Three of these planet gears share the load in the fast first stage of a servo gearhead, so 900 are needed a year.

- Meshes with a 24-tooth sun and a fixed 96-tooth ring, module 0.5, 20° pressure angle, at 15 mm from the common axis. Both mates have teeth 0.02 mm thin; play in each mesh should be about 0.04 mm.
- Turns on a needle cage, 6 x 9 x 8 mm, which runs directly in the gear, at up to 2,320 rpm on its pin.
- Sits between a hardened washer at z = 0 and a hard disc at z = 8.1, and must float between them.
- Load: 61 N at each mesh at running peak and 83 N when the brake holds to its limit. The teeth are loaded on both sides.
- Packed with grease once, for life.

The ratio geometry fixes 36 teeth: (24 + 36) x 0.5/2 = 15 mm. What remains open is how the gear carries its needles and its load.

The needles run on the bore itself, so it must be as hard as a bearing race. 16MnCr5 is turned and hobbed soft, then case-hardened and ground. The bore is 9.01 mm, which leaves the needles a little room.

The gear is 7.9 mm long in an 8.1 mm gap, so it floats by 0.2 mm. The tooth roots stand at 16.75 mm diameter, leaving 3.9 mm of metal over the needles. Tooth bending at 83 N is 83/(7.9 x 0.5 x 0.38) = 55 MPa, low for this steel even with load from both sides.

Each tooth is cut 0.02 mm thin, which with the mates gives the 0.04 mm of play.

The part in build123d (millimetres):

```python
"""Input planet."""

import math
from build123d import *

EDGE = 0.3  # lead-in and edge break
G6 = 0.01
MODULE = 0.5
PLANET_TEETH = 36
BACKLASH = 0.02  # off each wheel's teeth: with the needles' play, 14 arcmin at the output
END_FLOAT = 0.1
IN_FACE = 8
IN_PLANET_BORE = 9
SHANK_D = 9
IN_SHANK_L = 12
UP = (Align.CENTER, Align.CENTER, Align.MIN)


def polar(r, angle):
    return r * math.cos(math.radians(angle)), r * math.sin(math.radians(angle))


def turned(start, outside, inside=(), edge=EDGE):
    """Outer and inner line (d, z) of a turned piece, from its steps (d, z where it ends[, edge break]); d may be the two ends of a cone."""
    lines = []
    for steps, way in ((outside, 1), (inside, -1)):
        line, z = [], start
        for k, (d, end, *own) in enumerate(steps):
            c = own[0] if own else edge
            if isinstance(d, tuple):
                line += [(d[0], z), (d[1], end)]
            else:
                ends = []
                for other, at, inward in ((k - 1, z, 1), (k + 1, end, -1)):
                    beside = steps[other][0] if 0 <= other < len(steps) else d - way * 100
                    drop = way * (d - (beside[inward > 0] if isinstance(beside, tuple) else beside)) / 2
                    size = min(c, drop / 2)
                    ends.append([(d - way * 2 * size, at), (d, at + inward * size)][::inward] if size > 0 else [(d, at)])
                line += ends[0] + ends[1]
            z = end
        lines.append([p for k, p in enumerate(line) if not k or p != line[k - 1]])
    return lines


def half_section(profile):
    outer, inner = profile
    with BuildSketch(Plane.XZ) as sketch:
        Polygon(*[(d / 2, z) for d, z in outer + (inner or [(0, outer[0][1]), (0, outer[-1][1])])[::-1]], align=None)
    return sketch.sketch


def flank(module, teeth, thinner, r0, r1, count=5):
    """(radius, half the tooth's angle) up a 20 degree involute."""
    base = module * teeth / 2 * math.cos(math.radians(20))
    involute = lambda r: math.sqrt((r / base) ** 2 - 1) - math.acos(base / r)
    half = (math.pi * module / 2 - thinner) / (module * teeth) + involute(module * teeth / 2)
    low = max(r0, base)
    return [(r, math.degrees(half - involute(r))) for r in (low + (r1 - low) * k / (count - 1) for k in range(count))]


def tooth_spaces(module, teeth, backlash, z, internal=False):
    """The gaps of a spur gear at height z; a tooth stands on +x."""
    pitch_r = module * teeth / 2
    if internal:
        side = flank(module, teeth, -backlash, pitch_r - 1.2 * module, pitch_r + 1.25 * module)[::-1]
    else:
        side = [(r, 180 / teeth - half) for r, half in flank(module, teeth, backlash, pitch_r - 1.25 * module, pitch_r + 1.2 * module)]
    root = (pitch_r + (1.25 if internal else -1.25) * module, side[0][1])
    with BuildSketch() as gap:
        with BuildLine():
            for way in (1, -1):
                ThreePointArc(*[polar(r, way * angle) for r, angle in side[::2]])
                if abs(root[0] - side[0][0]) > 1e-6:
                    Line(polar(root[0], way * root[1]), polar(side[0][0], way * root[1]))
            for r, angle in (root, side[-1]):
                Line(polar(r, angle), polar(r, -angle))
        make_face()
    with BuildSketch(Plane.XY.offset(z)) as gaps:
        with PolarLocations(0, teeth, 180 / teeth):
            add(gap.sketch)
    return gaps.sketch


def tip_d(module, teeth):
    return module * (teeth + 2)


def planet_profile(bore, face):
    end = face - END_FLOAT / 2
    return turned(END_FLOAT / 2, [(tip_d(MODULE, PLANET_TEETH), end)], [(bore + G6, end)])


INPUT_PLANET = planet_profile(IN_PLANET_BORE, IN_FACE)
profile = INPUT_PLANET
module = MODULE
teeth = PLANET_TEETH
backlash = BACKLASH
start = 0
face = IN_FACE
flat = None

with BuildPart() as gear:
    revolve(half_section(profile), Axis.Z)
    extrude(tooth_spaces(module, teeth, backlash, start), face, mode=Mode.SUBTRACT)
    if flat:
        with Locations((flat + SHANK_D / 2, 0, face)):
            Box(SHANK_D, SHANK_D, IN_SHANK_L, align=UP, mode=Mode.SUBTRACT)

result = gear.part
```
